The tread grips and centres an overhead conductor under a driven wheel. It sits on an aluminium hub with a bed 42 mm in diameter and 35 mm wide, between flanges 86 mm in diameter, bevelled down to 82 mm beside the tread. A 14 mm conductor must run with its axis 35 mm from the axle, and may come no more than 3.8 mm nearer under load. Conductors from 10 to 32 mm must centre themselves too. One wheel may carry up to 550 N and drive with 6 N m, 15 at peak, at 0.47 m/s. It works outdoors on live lines, where there is sun, rain and ozone. Yearly need: 80.

Ozone and sun rule out natural rubber, so this is EPDM, moulded straight onto the hub. The bond carries the torque: 15 N m at the 21 mm bed radius is 714 N over 4,600 mm², or 0.15 MPa.

A 90 degree V centres every size without adjustment. Its flanks would meet 25.1 mm from the axle, which puts a 14 mm conductor at 35 mm. The root is rounded to 4 mm, and a 10 mm conductor still rests on the flanks, 0.4 mm clear of it. A 32 mm one touches 11.3 mm from the middle, inside the 13.9 mm where the V ends.

The compound is hard, 90 Shore A, to keep the conductor's sinking within the 3.8 mm. That is to be tested at 550 N. Nearly 6 mm of rubber remain under the root.

CAD program (build123d, mm):

```python
"""Wheel tread."""

import math
from functools import cache
from build123d import *

WIRE_D = 14
WHEEL_RISE = 35
TREAD_BED = 42
TREAD_TOP = 78
TREAD_W = 35
TREAD_ROOT = 4


def profile(*points, plane=Plane.XZ, radii=()):
    """A closed outline on a plane; radii rounds its corners, in their order (0 leaves one sharp)."""
    with BuildSketch() as outline:
        with BuildLine():
            Polyline(*points, close=True)
        make_face()
        for corner, radius in zip(points, radii):
            if radius:
                fillet(outline.vertices().sort_by_distance((*corner, 0))[0], radius)
    return plane * outline.sketch


@cache
def make_wheel_tread():
    """Moulded onto the hub, in 90 Shore A. The 90 degree V centres conductors of 10 to 32; one of 14 may sink in by 3.8 at most, which is still to be tested at 550 N."""
    bed, top, apex = TREAD_W / 2, TREAD_TOP / 2, WHEEL_RISE - WIRE_D / math.sqrt(2)
    lip = top - apex
    with BuildPart() as tread:
        revolve(profile((apex, 0), (top, lip), (top, bed), (TREAD_BED / 2, bed), (TREAD_BED / 2, -bed), (top, -bed), (top, -lip), radii=(TREAD_ROOT,)))
    return tread.part


result = make_wheel_tread()
```
